Behind the seat, a 3.5 mm ABS cowl has an opening 296 mm long and 56 mm wide in its flat, sloping spine. A removable panel, 54 mm wide and 3 mm thick, drops into it. We lack the part that carries this panel from below and holds the cowl down to the beam under it.

Take the upper screw on the centre line as zero and measure down the slope. The beam has M4 threads at 0 and 115 mm, and its top there lies 3.2 mm below the cowl's underside. The opening runs from -48 to 248 mm. Through the panel come two switch bodies, 9.5 mm across, at 35 and 65 mm, and air slots 30 mm wide between 75 and 95 mm; keep both free.

Somebody will lift at the cowl now and then, so allow 100 N. It sees damp air, and some rain through the gaps round the panel. Two robots a year need one each.

The cowl should not hang on screws through thin ABS. I bond a flat metal frame under its opening, and the panel's own two screws then pass through panel and frame into the beam. Two screws hold everything, and none shows in the cowl itself.

The frame is 66 mm wide, so it laps 5 mm under the cowl on each side of the opening and also supports the panel. It is 220 mm long and reaches past both screws. The two laps give about 2,200 mm² of adhesive; 100 N straight up loads that with 0.05 MPa. Hands will lift at an edge, though. At the cowl's side, 212 mm out, the laps 61 mm apart must hold 21.2 N m: 348 N and half the lift, or 0.36 MPa in the nearer one if the cowl's far side bears on nothing. A structural adhesive for ABS and aluminium carries that with ease.

One window, 76 × 32 mm, clears both switches and the air slots. It runs from 22 to 98 mm, leaving solid metal round the upper screw. I cut the frame by laser from 3 mm 6061 aluminium, which stays flat under the screws where plastic would creep. With 0.2 mm of adhesive it fills the 3.2 mm between cowl and beam.

The part in build123d (millimetres):

```python
"""Cowl frame. x runs down the slope from the panel's middle, so the upper screw is at x = -100; the face at z = 3 is bonded to the cowl."""

import math
from collections import namedtuple
from build123d import *

DOWN = (0, 0, -1)
CLEAR = {3: 3.4, 4: 4.5, 5: 5.5, 6: 6.6, 8: 9, 10: 11}
COUNTERBORE = {3: 6.5, 4: 8, 5: 10, 6: 11, 8: 14, 10: 18}
COUNTERSINK = 2.24
Drilling = namedtuple("Drilling", "at along d depth tap thread counter sunk sink reamed", defaults=(0, 0, 0, 0, 0, False))


def grid_of(xs, ys, z):
    return [(x, y, z) for x in xs for y in ys]


def clear(points, m, depth, along=DOWN, sunk=0, sink=False):
    """Clearance holes for screws of size m, counterbored by sunk or countersunk."""
    return [Drilling(p, along, CLEAR[m], depth, counter=COUNTERBORE[m] * bool(sunk), sunk=sunk, sink=COUNTERSINK * m * sink) for p in points]


STRIP = (292, 54, 3)
STRIP_SCREWS, STRIP_SWITCHES = (-100, 15), (-65, -35)
STRIP_VENTS, STRIP_VENT = (-23, -15, -7), (4, 30, 1.5)
COWL_FRAME, COWL_FRAME_AT = (220, 66, 3), -18


def drill(holes):
    cutters = []
    for h in holes:
        mouth = Plane(h.at, z_dir=h.along)
        cutters.append(Solid.make_cylinder(h.d / 2, h.depth, mouth))
        if h.tap:
            cutters.append(Solid.make_cylinder(h.tap / 2, h.thread, mouth))
        if h.sunk:
            cutters.append(Solid.make_cylinder(h.counter / 2, h.sunk, mouth))
        if h.sink:
            cutters.append(Solid.make_cone(h.sink / 2, h.d / 4, (h.sink - h.d / 2) / 2, mouth))
    add(cutters, mode=Mode.SUBTRACT)


def rounded(corners):
    """The edges of a closed outline through (x, y, corner radius)."""
    points, arcs = [Vector(x, y) for x, y, _ in corners], []
    for a, b, c, (_, _, r) in zip([points[-1], *points], points, [*points[1:], points[0]], corners):
        u, v = (a - b).normalized(), (c - b).normalized()
        half = math.acos(u.dot(v)) / 2
        arcs.append((b + u * (r / math.tan(half)), b + (u + v).normalized() * (r / math.sin(half) - r), b + v * (r / math.tan(half))))
    edges = []
    for arc, following in zip(arcs, [*arcs[1:], arcs[0]]):
        if arc[0] != arc[2]:
            edges.append(Edge.make_three_point_arc(*arc))
        edges.append(Edge.make_line(arc[2], following[0]))
    return edges


def outline(corners, z=0):
    face = Face(Wire(rounded(corners)))
    return Pos(0, 0, z) * (face if face.normal_at().Z > 0 else -face)


def window(x, y, length, width, r, z=0):
    return outline([(x + i * length / 2, y + j * width / 2, r) for i, j in ((-1, -1), (1, -1), (1, 1), (-1, 1))], z)


def plate(face, t, holes=(), windows=(), z=0):
    """A flat piece: its outline, windows (x, y, length, width, corner radius) and holes."""
    with BuildPart() as part:
        extrude(Pos(0, 0, z) * face, t)
        for w in windows:
            extrude(window(*w, z), t, mode=Mode.SUBTRACT)
        if holes:
            drill(holes)
    return part.part


STRIP_HOLES = clear(grid_of(STRIP_SCREWS, (0,), STRIP[2]), 4, STRIP[2])

length, width, t = COWL_FRAME

result = plate(window(COWL_FRAME_AT, 0, length, width, 6), t, STRIP_HOLES, [((STRIP_SWITCHES[0] + STRIP_VENTS[-1]) / 2 - 4, 0, 76, STRIP_VENT[1] + 2, 4)])
```
